Design the motor pinion for the pan drive of a phone holder. All heights are from the gearmotor's front face, along its shaft.

The shaft is 3 mm with a flat (2.5 mm across), ends at 10 mm, and its flat starts at 1 mm. The plate on the motor's face is 1.6 mm thick, and on it two screw heads rise to 2.9 mm, with inner edges 2.9 mm from the shaft's axis. A ceiling lies at 11.7 mm.

It drives an acetal wheel with 56 teeth, module 0.5, 20 degrees, profile shift -0.3, at 17.58 mm centres. The wheel's teeth run from 5.3 to 10.7 mm. The reduction is 4:1. A slip clutch limits the force at the teeth to 14 N.

It should run quietly indoors, dry, at up to 45 rpm. We need 100,000 a year, fitted by a push and no further fastener.

A 4:1 reduction from 56 teeth gives 14. That few would be undercut, so the profile is shifted by +0.3, which matches the wheel's -0.3 and keeps the centres.

PA6 is moulded here because it runs dry against acetal, and a moulded tooth needs no cutting. With 14 N on 5.4 mm of shared width, the tooth root sees 14 / (5.4 × 0.5 × 0.33) ≈ 16 MPa, which PA6 bears.

The teeth are 6.2 mm long and overlap the wheel by 0.4 mm at each end. Below them a 5.2 mm hub, 3 mm long, drops between the screw heads and brings about 8 mm of the shaft's flat into the bore. The bore is 2.97 mm, a light push, with a cone at its mouth.

The top is closed by a 1.1 mm roof, through whose centre the mould is filled, so all teeth fill alike. The ceiling is 0.6 mm above it, so the pinion cannot work off.

CAD program (CadQuery, mm):

```python
"""Pinion, along z from the underside of its teeth, which lies 4.9 mm above the gearmotor's front face."""

import math
import cadquery as cq

FINE_DRAFT = 0.7  # degrees, on the hub; the bore is straight
PIN_GRIP = 0.03
MODULE = 0.5
PINION_TEETH = 14
SHIFT = 0.3
BACKLASH = 0.1
PINION_W = 6.2
PINION_ROOF = 1.1
PINION_HUB_D = 5.2
PINION_HUB_L = 3
MOTOR_SHAFT = 3
MOTOR_FLAT = 2.5


def tan(degrees):
    return math.tan(math.radians(degrees))


def polar(radius, angle):
    return radius * math.cos(math.radians(angle)), radius * math.sin(math.radians(angle))


def turned(*outline):
    """A body of revolution about z, from points of radius and height."""
    return cq.Workplane("XZ").polyline(outline).close().revolve(360, (0, 0, 0), (0, 1, 0))


def peg(diameter, start, end, draft=FINE_DRAFT):
    """A round boss or core pin on z that narrows from start to end."""
    return turned((0, start), (diameter / 2, start), (diameter / 2 - abs(end - start) * tan(draft), end), (0, end))


def gear_outline(teeth, shift, first):
    """Involute teeth of 20 degrees with round roots; first: the angle of one tooth."""
    pressure = math.radians(20)
    pitch = MODULE * teeth / 2
    base, tip, root = pitch * math.cos(pressure), pitch + MODULE * (1 + shift), pitch - MODULE * (1.25 - shift)
    start = max(base, root + 0.2 * MODULE)
    thickness = MODULE * (math.pi / 2 + 2 * shift * math.tan(pressure)) - BACKLASH / 2

    def half_tooth(radius):
        angle = math.acos(base / radius)
        return math.degrees(thickness / 2 / pitch + math.tan(pressure) - pressure - math.tan(angle) + angle)

    flank, step = (start + tip) / 2, 360 / teeth
    outline = cq.Workplane("XY").moveTo(*polar(start, first - half_tooth(start)))
    for middle in (first + k * step for k in range(teeth)):
        outline = (
            outline
            .threePointArc(polar(flank, middle - half_tooth(flank)), polar(tip, middle - half_tooth(tip)))
            .lineTo(*polar(tip, middle + half_tooth(tip)))
            .threePointArc(polar(flank, middle + half_tooth(flank)), polar(start, middle + half_tooth(start)))
            .threePointArc(polar(root, middle + step / 2), polar(start, middle + step - half_tooth(start)))
        )
    return outline.close()


def make_pinion():
    teeth = gear_outline(PINION_TEETH, SHIFT, -90).extrude(PINION_W)
    hub = peg(PINION_HUB_D, 0, -PINION_HUB_L)

    # a light push on the motor's 3 mm D shaft; 8 mm of flat drive it and the ceiling above keeps it on
    radius = (MOTOR_SHAFT - PIN_GRIP) / 2
    flat = MOTOR_FLAT - MOTOR_SHAFT / 2
    half_flat = math.sqrt(radius**2 - flat**2)
    bore = (
        cq.Workplane("XY", origin=(0, 0, -PINION_HUB_L))
        .moveTo(-half_flat, flat)
        .threePointArc((0, -radius), (half_flat, flat))
        .close()
        .extrude(PINION_HUB_L + PINION_W - PINION_ROOF)
    )
    lead_in = turned(
        (0, -PINION_HUB_L),
        (MOTOR_SHAFT / 2 + 0.3, -PINION_HUB_L),
        (MOTOR_SHAFT / 2 - 0.6, 0.6 - PINION_HUB_L),
        (0, 0.6 - PINION_HUB_L),
    )
    return teeth.union(hub).cut(bore).cut(lead_in)


result = make_pinion()
```
